- **Job:** corner of an adjustable crate dolly. It carries and locates one corner of a crate, joins two sliding rails and holds a caster.
- **Datum:** z = 0 at the crate's seat, z up; x and y run inward, with the crate's corner at (4.5, 4.5).
- **Rails:** 38 wide, 19.5 high, open below. The top has a groove 18 wide at its floor and 4 deep, with 60° flanks; the floor is at z = −8.8. Centrelines: y = 25.5 (rail along x) and x = 25.5 (along y). Tips move between x = 90.5 and 140.5, and y = 35.5 and 85.5.
- **M6 threads inside the rails:** (153.5, 25.5), (181.5, 25.5), (25.5, 98.5), (25.5, 126.5).
- **Caster plate:** top at z = −25, centre (70, 55), four 7 mm holes on 40 (x) by 68 (y), turned 12° clockwise from above.
- **Room:** 290 by 185 mm.
- **Loads:** 250 N down, floor contact 26 mm off the caster's centre in any direction; 500 N outward from the crate; 700 N a rail screw.
- **Use:** indoors, must be easily seen.
- **Tooling:** opens in one straight line.
- **Number:** 40,000 a year.

The pad must slide on two rails, clamp to them and pass the crate's weight to a caster that pushes up off-centre. At 40,000 a year I mould it in yellow ABS, which needs no paint.

The deck is 3.5 mm thick, and 4.5 mm over the rails, with 25 mm lips on the two outer sides to stop the crate. The lips slope down towards the rail openings. All eight screw holes are countersunk so that the heads lie 0.3 mm below the deck and the crate stands flat.

The underside is cored. Guide walls 3.5 mm thick carry the bending, ribs of 2.4 and 3.5 mm tie the four caster bosses to each other and to the skirt, and the pockets widen downward. The rail guides are open below, so a straight-opening mould forms them.

Over each rail a tongue seats on the groove's floor, while the roof clears the ridges by 0.3 mm. The screws therefore always clamp the tongue. Side play is 0.25 mm at the roof, and the mouth opens to 1 mm to lead the rail in. R2 in the roof's corners spreads the stress there.

CAD program (CadQuery, mm):

```python
"""Left pad."""

import cadquery as cq
from math import atan2, degrees, radians, sin, tan

SLIDE_IN, SLIDE_OUT = 15, 35  # of each pad on each of its rails
PLAY = 0.1  # small margin for picking edges, and to keep the faces of joined solids from coinciding
CLEAR_D = 6.6
HEAD_D, HEAD_LAND, HEAD_SUNK = 12, 0.4, 0.3
RAIL_W, RAIL_H = 38, 19.5
GROOVE_W, GROOVE_DEPTH, GROOVE_ANGLE = 18, 4, 60
RAIL_R = 2  # inside the bends
RAIL_TIP = 13  # from the nearest screw to the rail's end at full extension
PAD_L, PAD_W, CORNER_R = 208, 153, 6
MOUTH_W, EDGE_ANGLE, EDGE_R = 50, 19, 65  # the inner edge: straight at the short rail, slanted, then round
LIP_H, LIP_T, LIP_LEVEL, LIP_RUNOUT = 25, 4, 78, 2.5
SIDE_H, SIDE_R, SKIRT_H = 25, 21, 22  # outer walls with their rounded ends, and the inner skirt
WALL, DRAFT, EDGE_BREAK = 3.5, 1, 1.2
RAIL_AT, SCREW_IN, SCREW_PITCH = 25.5, 26.5, 28  # rail from the outer wall, first screw from the pad's end
GUIDE_ROOF, MOUTH_PLAY = 4.5, 1  # the deck over a rail, and the gap round the rail at the pad's edge
LEAD_L, MOUTH_DRAFT = 5.5, 3  # that gap closes like a funnel
SIDE_PLAY, FLANK_PLAY = 0.25, 0.4  # beside the rail, and beside the tongue that lies on the floor of its groove
RIDGE_PLAY, COVE_R = 0.3, 2  # over the ridges, so that the screws always clamp the tongue, and in the corners of that roof
DIMPLE_D, DIMPLE_DEPTH = 3, 0.3
RIB_T, BEAM_T, RIB_DRAFT, ROOT_R = 2.4, 3.5, 0.5, 0.9  # ribs, and the guide walls that carry the pad's bending
POCKET_PITCH, POCKET_R, WEB_T, RUNNER_AT, RUNNER_W = SCREW_PITCH / 3, 0.5, 3.5, 5, 2.5  # the tongue's coring
CASTER_BOSS_D, RAIL_BOSS_D = 14, 15
RIB_SLOPE = 20  # the ribs rise from the caster's seat to the inner skirt
CASTER_AT = (70, 55)
CASTER_TURN = -12
BOLTS_W, BOLTS_L = 40, 68  # the top plate's holes: a true rectangle rather than a skewed one, so that a plain plate fits either pad
TRAVEL = SLIDE_IN + SLIDE_OUT
FLANK = GROOVE_DEPTH / tan(radians(GROOVE_ANGLE))
RAIL_IN_PAD = SCREW_IN + SCREW_PITCH + TRAVEL + RAIL_TIP
CLAMP_X, CLAMP_Y = (end - SCREW_IN - SCREW_PITCH / 2 for end in (PAD_L, PAD_W))
RAIL_HOLES = [(CLAMP_X + s * SCREW_PITCH / 2, RAIL_AT) for s in (-1, 1)] + [(RAIL_AT, CLAMP_Y + s * SCREW_PITCH / 2) for s in (-1, 1)]
SEAT = cq.Location((*CASTER_AT, 0), (0, 0, 1), CASTER_TURN)
CASTER_HOLES = [(SEAT * cq.Location((u * BOLTS_W / 2, v * BOLTS_L / 2, 0))).toTuple()[0][:2] for u, v in ((-1, -1), (1, -1), (1, 1), (-1, 1))]
RIDGE_Z = -GUIDE_ROOF - RIDGE_PLAY  # of the rail's top, under the deck
FLOOR_Z = RIDGE_Z - GROOVE_DEPTH  # of its groove
WAY_W = RAIL_W + 2 * SIDE_PLAY
GUIDE_AT = RAIL_AT + WAY_W / 2 + BEAM_T / 2
STATIONS = [SCREW_IN + k * SCREW_PITCH / 2 for k in range(-1, 7)]  # of the ribs along a rail, from the pad's end
SINK_DEPTH = (HEAD_D - CLEAR_D) / 2 + HEAD_LAND + HEAD_SUNK
MOUTHS = (cq.Plane((PAD_L, RAIL_AT, RIDGE_Z), (0, -1, 0), (-1, 0, 0)), cq.Plane((RAIL_AT, PAD_W, RIDGE_Z), (1, 0, 0), (0, -1, 0)))


def cones(points, low_r, high_r, height, top=0):
    """Upright cones at the points, hanging down from the level top."""
    cone = cq.Solid.makeCone(low_r, high_r, height)
    return cq.Workplane(origin=(0, 0, top - height)).pushPoints(points).eachpoint(lambda loc: cone.moved(loc), True)


def pad_outline(back=0):
    """The pad in plan, at the foot of its outer walls; back moves these two outward."""
    knee = PAD_W - (PAD_L - MOUTH_W) * tan(radians(EDGE_ANGLE))
    points = [(-back, -back), (PAD_L, -back), (PAD_L, knee), (MOUTH_W, PAD_W), (-back, PAD_W), (-back, -back)]
    plan = (
        cq.Sketch().polygon(points)
        .vertices(">(1,1,0)").fillet(EDGE_R).reset()
        .vertices("<(1,1,0)").fillet(CORNER_R).reset()
    )
    return plan.faces().val().outerWire()


def pad_blank():
    """The pad's solid outer shape: the deck with its countersinks, and two sloping lips."""
    inside = LIP_T + SIDE_H * tan(radians(DRAFT))
    blank = (
        cq.Workplane(origin=(0, 0, -SIDE_H))
        .placeSketch(cq.Sketch().face(pad_outline()))
        .extrude(SIDE_H + LIP_H, taper=DRAFT)
    )
    room = (
        cq.Workplane(origin=(inside + PAD_L, inside + PAD_W, 0))
        .placeSketch(cq.Sketch().rect(2 * PAD_L, 2 * PAD_W).vertices().fillet(CORNER_R - LIP_T).reset())
        .extrude(LIP_H, taper=-DRAFT)
    )
    blank = blank.cut(room)
    # The lips' roots, and the upright corners at the lips' far ends
    blank = (
        blank.edges()
        .filter(lambda e: abs(e.Center().z) <= PLAY and min(e.Center().x, e.Center().y) < CORNER_R)
        .fillet(ROOT_R)
    )
    for plane, end in (("XZ", PAD_L), ("YZ", PAD_W)):
        slope = (
            cq.Workplane(plane)
            .polyline([(LIP_LEVEL, LIP_H), (end - LIP_RUNOUT, 0), (end, 0), (end, LIP_H)]).close()
            .extrude(2 * LIP_T, both=True)
        )
        blank = blank.cut(slope)
    walls = blank.faces().filter(lambda f: f.BoundingBox().zmin < -WALL)
    blank = walls.edges().filter(lambda e: e.BoundingBox().zmin > -WALL).fillet(EDGE_BREAK)
    blank = blank.cut(cones(RAIL_HOLES + CASTER_HOLES, CLEAR_D / 2, CLEAR_D / 2 + SINK_DEPTH, SINK_DEPTH))
    dimples = [(CLAMP_X, GUIDE_AT), (GUIDE_AT, CLAMP_Y)]
    return blank.cut(cones(dimples, DIMPLE_D / 2 - DIMPLE_DEPTH, DIMPLE_D / 2, DIMPLE_DEPTH))


def pad_coring():
    """The pockets under the deck, between its ribs, rail guides and caster bosses."""
    depth = SIDE_H - WALL
    lean = depth * tan(radians(RIB_DRAFT))
    corner, near, far, side = (cq.Vector(*p) for p in CASTER_HOLES)
    nose, beyond = RAIL_AT - WAY_W / 2 - RIB_T / 2, (far - near) * 0.5
    # Each rib: from, to
    beams = [((GUIDE_AT, GUIDE_AT), (PAD_L, GUIDE_AT)), ((GUIDE_AT, corner.y), (GUIDE_AT, PAD_W)), (side, far * 4 - side * 3),
             (corner, (0, corner.y)), (corner, (corner.x, 0)), (near, (near.x, 0))]
    ribs = [(corner, near), (near, far + beyond * 2), ((corner + near) * 0.5, (far + side) * 0.5 + beyond * 2),
            (side, (GUIDE_AT, side.y)), ((GUIDE_AT, PAD_W - SCREW_IN), far + beyond),
            *[((PAD_L - s, GUIDE_AT), (PAD_L - s, PAD_W)) for s in STATIONS[1:6:2]]]
    # Short round-nosed ribs on the outer walls guide the rails' other side
    ribs += [((PAD_L - s, 0), (PAD_L - s, nose)) for s in STATIONS] + [((0, PAD_W - s), (nose, PAD_W - s)) for s in STATIONS]
    plan = cq.Sketch().face(pad_outline().offset2D(-WALL, "intersection")[0])
    for lines, root in ((beams, BEAM_T), (ribs, RIB_T)):
        for start, end in lines:
            start, end = cq.Vector(start), cq.Vector(end)
            run = end - start
            middle = cq.Location((start + end) * 0.5, cq.Vector(0, 0, 1), degrees(atan2(run.y, run.x)))
            plan = plan.push([middle]).slot(run.Length, root - 2 * lean, mode="s").reset()
    plan = plan.push(CASTER_HOLES).circle(CASTER_BOSS_D / 2, mode="s").reset().clean()
    pockets = cq.Workplane(origin=(0, 0, -SIDE_H)).placeSketch(plan).extrude(depth, taper=RIB_DRAFT)
    return pockets.edges().filter(lambda e: e.Center().z > PLAY - SIDE_H).fillet(ROOT_R)


def round_rail(play):
    """The section of the room round a rail, open below."""
    side, tip = RAIL_W / 2 + play, GROOVE_W / 2 - play * tan(radians(GROOVE_ANGLE / 2))
    half = [(side + SIDE_H * tan(radians(MOUTH_DRAFT)), -SIDE_H), (side, play), (tip + FLANK, play), (tip, play - GROOVE_DEPTH)]
    points = half + [(-x, y) for x, y in reversed(half)]
    return cq.Sketch().polygon(points + points[:1]).vertices("not <Y").fillet(RAIL_R).reset()


def pad_bed(outward):
    """What a rail is clamped to, from its mouth: a thicker deck over its ridges, and a tongue in its groove.
    outward: 1 if the outer wall lies toward +x, else -1."""
    depth, span = GROOVE_DEPTH + RIDGE_PLAY, RAIL_AT + WAY_W / 2 + PLAY - WALL
    tongue = GROOVE_W + 2 * depth / tan(radians(GROOVE_ANGLE)) - 2 * FLANK_PLAY / sin(radians(GROOVE_ANGLE))
    # The room between outer wall, roof, tongue and guide wall
    left, right = sorted((outward * (RAIL_AT - WALL), outward * (RAIL_AT - WALL - span)))
    tip = tongue / 2 - depth / tan(radians(GROOVE_ANGLE))
    points = [(left, RIDGE_PLAY - RAIL_H), (right, RIDGE_PLAY - RAIL_H), (right, RIDGE_PLAY), (tongue / 2, RIDGE_PLAY),
              (tip, -GROOVE_DEPTH), (-tip, -GROOVE_DEPTH), (-tongue / 2, RIDGE_PLAY), (left, RIDGE_PLAY)]
    section = cq.Sketch().polygon(points + points[:1]).vertices("not <Y").fillet(COVE_R).reset()
    room = cq.Workplane(origin=(0, 0, WALL / 2)).placeSketch(section).extrude(RAIL_IN_PAD)
    # Pockets core the tongue to two runners, two bosses, and the webs that carry the screws' pull to the walls
    plan = (
        cq.Sketch()
        .push([(0, SCREW_IN + k * POCKET_PITCH) for k in range(-2, 10)])
        .rect(tongue + 2 * RIB_T, POCKET_PITCH - WEB_T).reset()
        .push([(s * RUNNER_AT, RAIL_IN_PAD / 2) for s in (-1, 1)])
        .rect(RUNNER_W, RAIL_IN_PAD, mode="s").reset()
        .push([(0, SCREW_IN), (0, SCREW_IN + SCREW_PITCH)])
        .circle(RAIL_BOSS_D / 2, mode="s").reset()
        .clean()
    )
    pockets = cq.Workplane().placeSketch(plan).extrude(depth, taper=DRAFT)
    pockets = pockets.edges().filter(lambda e: e.Center().z > PLAY).fillet(POCKET_R)
    under = cq.Location(cq.Plane((0, -GROOVE_DEPTH, 0), (-1, 0, 0), (0, 1, 0)))
    return (
        cq.Workplane(origin=(0, -GROOVE_DEPTH, WALL / 2))
        .box(WAY_W + 2 * BEAM_T - 2 * PLAY, -FLOOR_Z - WALL, RAIL_IN_PAD - WALL, centered=(True, False, False))
        .cut(room)
        .cut(cq.Workplane(obj=pockets.val().moved(under)))
    )


def pad_mouth():
    """The funnel that leads a rail in."""
    wide, narrow = round_rail(MOUTH_PLAY), round_rail(-MOUTH_PLAY)
    funnel = cq.Workplane().placeSketch(wide, narrow.moved(cq.Location((0, 0, 2 * LEAD_L)))).loft(ruled=True)
    return funnel.union(cq.Workplane().placeSketch(wide).extrude(-RAIL_IN_PAD))


def pad_openings():
    """What runs out through the pad's lower edge: the rise to the inner skirt, the rails' mouths and the walls' rounded ends."""
    outline, mouth, jamb = pad_outline(back=SIDE_H), pad_mouth(), RAIL_AT - RAIL_W / 2 + RAIL_R
    rise = SIDE_H - SKIRT_H
    foot = outline.offset2D(-2 * WALL - rise * tan(radians(90 - RIB_SLOPE)), "intersection")[0]
    skirt = outline.offset2D(-2 * WALL, "intersection")[0]
    slopes = cq.Solid.makeLoft([foot.moved(cq.Location((0, 0, -SIDE_H))), skirt.moved(cq.Location((0, 0, -SKIRT_H)))], True)
    openings = (
        cq.Workplane(origin=(RAIL_AT, RAIL_AT, -SIDE_H))
        .box(2 * PAD_L, 2 * PAD_W, rise, centered=False)
        .cut(cq.Workplane(obj=slopes))
    )
    for plane in MOUTHS:
        openings = openings.union(cq.Workplane(obj=mouth.val().moved(cq.Location(plane))))
    for plane, end, out in (("XZ", PAD_L, 1), ("YZ", PAD_W, -1)):
        rounding = (
            cq.Workplane(plane).workplane(offset=-out * jamb)
            .center(end - SIDE_R * (1 + tan(radians(DRAFT))), SIDE_R - SIDE_H)
            .moveTo(SIDE_R, 0)
            .threePointArc((SIDE_R * sin(radians(45)), -SIDE_R * sin(radians(45))), (0, -SIDE_R))
            .lineTo(RAIL_IN_PAD, -SIDE_R)
            .lineTo(RAIL_IN_PAD, 0)
            .close()
            .extrude(out * RAIL_IN_PAD)
        )
        openings = openings.union(rounding)
    return openings


pad = pad_blank().cut(pad_coring())
for mouth, outward in zip(MOUTHS, (1, -1)):
    pad = pad.union(cq.Workplane(obj=pad_bed(outward).val().moved(cq.Location(mouth))))
pad = pad.cut(pad_openings())
pad = pad.cut(cones(RAIL_HOLES + CASTER_HOLES, CLEAR_D / 2 + SIDE_H * tan(radians(RIB_DRAFT)), CLEAR_D / 2, SIDE_H, top=-SINK_DEPTH))

result = pad
```
